Please design the covering for the rudder of an indoor airplane. The frame is a flat loop of 0.5 mm carbon rod that starts and ends at a square corner, lower front. From the corner each side runs straight for 8 mm, then bends inward through arcs of 120 mm radius over 11 degrees, 62 mm over 26 and 39 mm over 40. One arc of 29.2 mm over 116 degrees joins them. The loop is about 72 mm each way.

A plastic fitting fills the corner. It reaches 7.2 mm along the lower side and 4.4 mm up the front, is up to 3 mm thick, and must stay uncovered.

Air pressure stays near 10 Pa, but customers' fingers touch the rudder daily. Weight this far aft should stay under 0.25 g. The covering must not peel off the rod. We make 5,000 airplanes a year.

Fingers set the strength here, not the air. I take clear polyester of 0.025 mm. Even a full 72 x 72 mm square of it weighs 72² x 0.025 x 1.38 / 1,000 = 0.18 g, which is inside the limit.

One sheet on one side of the loop is enough for a flat surface. Glue on top of a 0.5 mm rod would hold only along a line, so the film is cut with a margin that wraps 270 degrees round the rod. That takes about 1.2 mm of film and turns peeling into shear.

At the corner the film is cut straight across, from 9.8 mm along one side to 9.8 mm along the other. Measured along the rod, that clears the end of the fitting by 2.6 mm on the lower side and by more on the front. The margin runs from one of those points to the other, snipped into tabs.

A laser cuts the outline flat from the roll, so there is no die to pay for. The margin is folded round once the sheet is glued on. Unbroken, it would not lie down on the curves: on the 29.2 mm arc its free edge is cut at a radius of 30.4 mm and ends up at 28.9 mm, so it would be 5% too long and pucker off the glue, where peeling can start. The laser therefore snips the margin 1 mm deep from the free edge, every 3 mm. On that arc each tab has 3 x 0.05 = 0.15 mm to lose, so a snip is cut 0.1 mm wide at its root and 0.25 mm at the free edge; on the gentler arcs it widens less. Folded, as the model below shows them, all snips are 0.1 mm wide and no tab overlaps the next.

The part in build123d (millimetres):

```python
"""Rudder film."""

from math import cos, radians, sin, sqrt
from build123d import *

FILM = 0.025
FILM_WRAP = 270
SNIP_DEPTH, SNIP_PITCH, SNIP_GAP = 1, 3, 0.1  # the gap is as folded; the flat outline adds what the curve takes up
TAIL_ROD = 0.5
TAIL_SOCKET = 2.6
RUDDER_STRAIGHT = 8
RUDDER_ARCS = [(120, 11), (62, 26), (39, 40)]
CARRIER_L = 7.2
CARRIER_ROD_FROM = 1
CARRIER_AFT_FROM = 2.6


def advance(arcs):
    """How far a run of right-hand arcs that starts along +y gets across and along, and its heading."""
    across = along = turned = 0
    for r, angle in arcs:
        across += r * (cos(radians(turned)) - cos(radians(turned + angle)))
        along += r * (sin(radians(turned + angle)) - sin(radians(turned)))
        turned += angle
    return across, along, turned


def hoop_line(start, runs):
    """A hoop's centre line from start along +y; a run is a length or a right-hand (radius, degrees)."""
    at, heading = Vector(start), Vector(0, 1)
    with BuildLine() as line:
        for run in runs:
            edge = JernArc(at, heading, run[0], -run[1]) if isinstance(run, tuple) else Line(at, at + heading * run)
            at, heading = edge @ 1, edge % 1
    return line.wire()


def stretch(line, start, end):
    """What lies between two lengths along a line; a negative one counts back from its end."""
    return line.trim(start / line.length % 1, end / line.length % 1)


def covering(outline, hems, d):
    """Film over a hoop of this rod that lies in z = 0, with the margins that are wrapped round it."""
    with BuildPart() as film:
        extrude(outline.moved(Pos(0, 0, d / 2)), amount=FILM, dir=(0, 0, 1))
        for hem in hems:
            with BuildSketch(Plane(hem @ 0, x_dir=(0, 0, 1), z_dir=hem % 0)):
                with BuildLine():
                    outer, inner = (CenterArc((0, 0), r, 0, -FILM_WRAP) for r in (d / 2 + FILM, d / 2))
                    for end in (0, 1):
                        Line(outer @ end, inner @ end)
                make_face()
            sweep(path=hem)
    return film.part


RUDDER_TURN = advance(RUDDER_ARCS)
RUDDER_BOW = [*RUDDER_ARCS, ((RUDDER_STRAIGHT + RUDDER_TURN[1] - RUDDER_TURN[0]) / sqrt(2) / cos(radians(RUDDER_TURN[2] - 45)), 270 - 2 * RUDDER_TURN[2]), *RUDDER_ARCS[::-1]]


def rudder_line():
    return hoop_line((0, CARRIER_ROD_FROM), [RUDDER_STRAIGHT - CARRIER_ROD_FROM, *RUDDER_BOW, RUDDER_STRAIGHT - CARRIER_AFT_FROM])


def rudder_panel():
    """The film within the hoop, cut across at the carrier, and its hem."""
    cut = CARRIER_L + TAIL_SOCKET
    rim = stretch(rudder_line(), cut - CARRIER_ROD_FROM, CARRIER_AFT_FROM - cut)
    with BuildSketch() as outline:
        with BuildLine():
            add(rim)
            Line(rim @ 1, rim @ 0)
        make_face()
    return outline.sketch, [rim]


def make_rudder_film():
    """The film as it lies on the hoop, its margin snipped into tabs from the free edge."""
    outline, (hem,) = rudder_panel()
    r, tabs = (TAIL_ROD + FILM) / 2, round(hem.length / SNIP_PITCH)
    root = Vector(0, 0, r * cos(radians(FILM_WRAP) - SNIP_DEPTH / r))  # the snips end at this height, on the rod's outer side
    with BuildPart() as film:
        add(covering(outline, [hem], TAIL_ROD))
        with Locations(*[Plane(hem @ (k / tabs) + root, x_dir=hem % (k / tabs), z_dir=(0, 0, 1)) for k in range(1, tabs)]):
            Box(SNIP_GAP, 2 * TAIL_ROD, 2 * TAIL_ROD, align=(Align.CENTER, Align.CENTER, Align.MAX), mode=Mode.SUBTRACT)
    return film.part


result = make_rudder_film()
```
